- Needed: 1,000 a year, for the output of a robot joint's strain wave gear.
- Job: rigid internal gear that turns with the output, two teeth more than its mate.
- Datum: front face, against the output flange. The flange's 88 mm pilot enters 3 mm and must sit without play; a 1.5 mm cord O-ring seals round it.
- Bearing ring behind: its face lies 8.5 mm from the datum, its bore is 88 mm and 11 mm deep.
- Mating gear: 200 teeth, module 0.4, tips on 82.95 mm, from 3.5 to 17.5 mm. A cam lifts it on two opposite sides: 0.42 mm at 10 mm from the datum, 0.54 mm at the teeth's front end, 0.29 mm at their rear end. From 10 mm forward the teeth sink, by 0.16 mm at the front end.
- Screws passing through on 100 mm: sixteen M5 from 0°, four M4 from 56.25°.
- Torque: 281 N m, 841 N m peak. Greased inside.

Ductile iron suits a greased gear that slides on hard steel, and it comes as continuously cast tube, so little is bored away. The blank is turned and drilled, then 202 teeth are broached. The front bore of 88 mm is wider than the 84 mm tooth roots, so the broach runs straight through.

Tips on 83 mm let the lifted teeth engage 41.475 + 0.42 − 41.5 = 0.4 mm deep at 10 mm from the datum. A quarter turn away they pass 0.45 mm clear. At the rear end, where the lift is least, they engage 41.475 + 0.286 − 41.5 = 0.26 mm deep and pass 0.31 mm clear. At the front end the sunk tips reach 41.475 − 0.16 + 0.54 = 41.855 mm, short of the roots at 42 mm.

Pilots and faces are ground true to the finished teeth. The rear pilot is 0.008 mm under its 88 mm bore, and leaves 2 mm of iron outside the roots. The flange presses into the front bore, where a recess 2 mm wide and 1.15 mm deep holds the O-ring. The 110 mm rim gives the screws faces to clamp, so torque passes by friction.

CAD program (FreeCAD, mm):

```python
"""Circular spline."""

import math
import FreeCAD as App
import Part
from FreeCAD import Vector


def polar(radius, angle):
    return radius * math.cos(math.radians(angle)), radius * math.sin(math.radians(angle))


class Pattern:
    """Evenly spaced places on a circle about the axis."""

    def __init__(self, d, count, first=0):
        self.d, self.count, self.first = d, count, first

    @property
    def angles(self):
        return [self.first + 360 * k / self.count for k in range(self.count)]

    @property
    def spots(self):
        return [polar(self.d / 2, angle) for angle in self.angles]


class Corner:
    def __init__(self, d, y, chamfer=0):
        self.d, self.y, self.chamfer = d, y, chamfer


class Turned:
    """Half section of a round piece: its outside and its bore, each from front to rear. The front face is the piece's z = 0."""

    def __init__(self, outside, bore):
        self.outside, self.bore = [Corner(*c) for c in outside], [Corner(*c) for c in bore]
        self.front = self.outside[0].y
        self.length = self.outside[-1].y - self.front

    def z(self, station):
        return station - self.front

    def sketch(self):
        corners = self.outside + self.bore[::-1]
        places = [Vector(c.d / 2, 0, self.z(c.y)) for c in corners]
        points = []
        for i, c in enumerate(corners):
            here = places[i]
            if c.chamfer:
                for other in (places[i - 1], places[(i + 1) % len(places)]):
                    points.append(here + (other - here).normalize() * c.chamfer)
            else:
                points.append(here)
        return Part.Face(Part.makePolygon(points + points[:1]))


Y_SPLINE = 9.5
Y_INNER = 18
SPLINE_D = 110
EDGE = 0.3
LEAD = 0.5
GEAR_PLAY = 0.008  # pilots that centre the gear, each finished to suit its mate
CLEARANCE = {2: 2.4, 3: 3.4, 4: 4.5, 5: 5.5}  # ISO 273 medium
OUTPUT_HOLES = Pattern(100, 16)
FLANGE_SCREWS = Pattern(OUTPUT_HOLES.d, 4, 56.25)
GLAND_W = 2
GLAND_DEPTH = 1.15
SPLINE_PILOT = 88
MODULE, FLEX_TEETH, SPLINE_TEETH = 0.4, 200, 202
PRESSURE_ANGLE, SHIFT = 20, 3.25
CAM_LIFT = 0.42  # 10 mm from the front face; 0.54 at the teeth's front end, 0.29 at their rear end
SPLINE_TIP_D = 83
SPLINE_ROOT_D = 84
BACKLASH = 0.008
Y_TEETH = 13
TOOTH_FACE = 14
Y_TEETH_END = Y_TEETH + TOOTH_FACE


def front_gland(pilot, face):
    """Bore corners of an O-ring's recess in a front face."""
    return [(pilot + 2 * GLAND_W, face), (pilot + 2 * GLAND_W, face + GLAND_DEPTH), (pilot, face + GLAND_DEPTH, EDGE)]


def land(d, start, end, first=0, last=0):
    """A cylinder between two stations, with the chamfer at each end."""
    return [(d, start, first), (d, end, last)]


SPLINE = Turned(
    [*land(SPLINE_D, Y_SPLINE, Y_INNER, EDGE, EDGE), *land(SPLINE_PILOT - GEAR_PLAY, Y_INNER, Y_TEETH_END, last=LEAD)],
    [*front_gland(SPLINE_PILOT, Y_SPLINE), (SPLINE_PILOT, Y_TEETH), *land(SPLINE_TIP_D, Y_TEETH, Y_TEETH_END, last=EDGE)])


def holes(pattern, d):
    return [Part.makeCylinder(d / 2, SPLINE.length, Vector(x, y, 0)) for x, y in pattern.spots]


def flex_half_tooth(d, relief=0):
    """Half the thickness of a flexspline tooth on the diameter d, where the hob has gone deeper by the relief."""
    pitch_angle = math.radians(PRESSURE_ANGLE)
    angle = math.acos(MODULE * FLEX_TEETH * math.cos(pitch_angle) / d)
    on_pitch = (math.pi / 2 + 2 * (SHIFT - relief / MODULE) * math.tan(pitch_angle)) / FLEX_TEETH
    return d / 2 * (on_pitch + math.tan(pitch_angle) - pitch_angle - math.tan(angle) + angle)


def toothed(count, low_d, low_half, high_d, high_half):
    """The outline of teeth that point outward, the first on +x."""
    flanks = [(low_d, -low_half), (high_d, -high_half), (high_d, high_half), (low_d, low_half)]
    return [polar(d / 2, 360 * k / count + math.degrees(2 * half / d)) for k in range(count) for d, half in flanks]


def spline_outline():
    """Each gap of the circular spline takes a flexspline tooth that the cam has lifted."""
    tip, root = (flex_half_tooth(d - 2 * CAM_LIFT) + BACKLASH / 2 for d in (SPLINE_TIP_D, SPLINE_ROOT_D))
    return toothed(SPLINE_TEETH, SPLINE_TIP_D - 0.02, tip, SPLINE_ROOT_D, root)


spline = SPLINE.sketch().revolve(Vector(0, 0, 0), Vector(0, 0, 1), 360)
spline = spline.cut(holes(OUTPUT_HOLES, CLEARANCE[5]) + holes(FLANGE_SCREWS, CLEARANCE[4]))

outline = [Vector(x, y, 0) for x, y in spline_outline()]
gaps = Part.Face(Part.makePolygon(outline + outline[:1])).extrude(Vector(0, 0, SPLINE.length))
spline = spline.cut(gaps)

result = spline
Part.show(result)
```
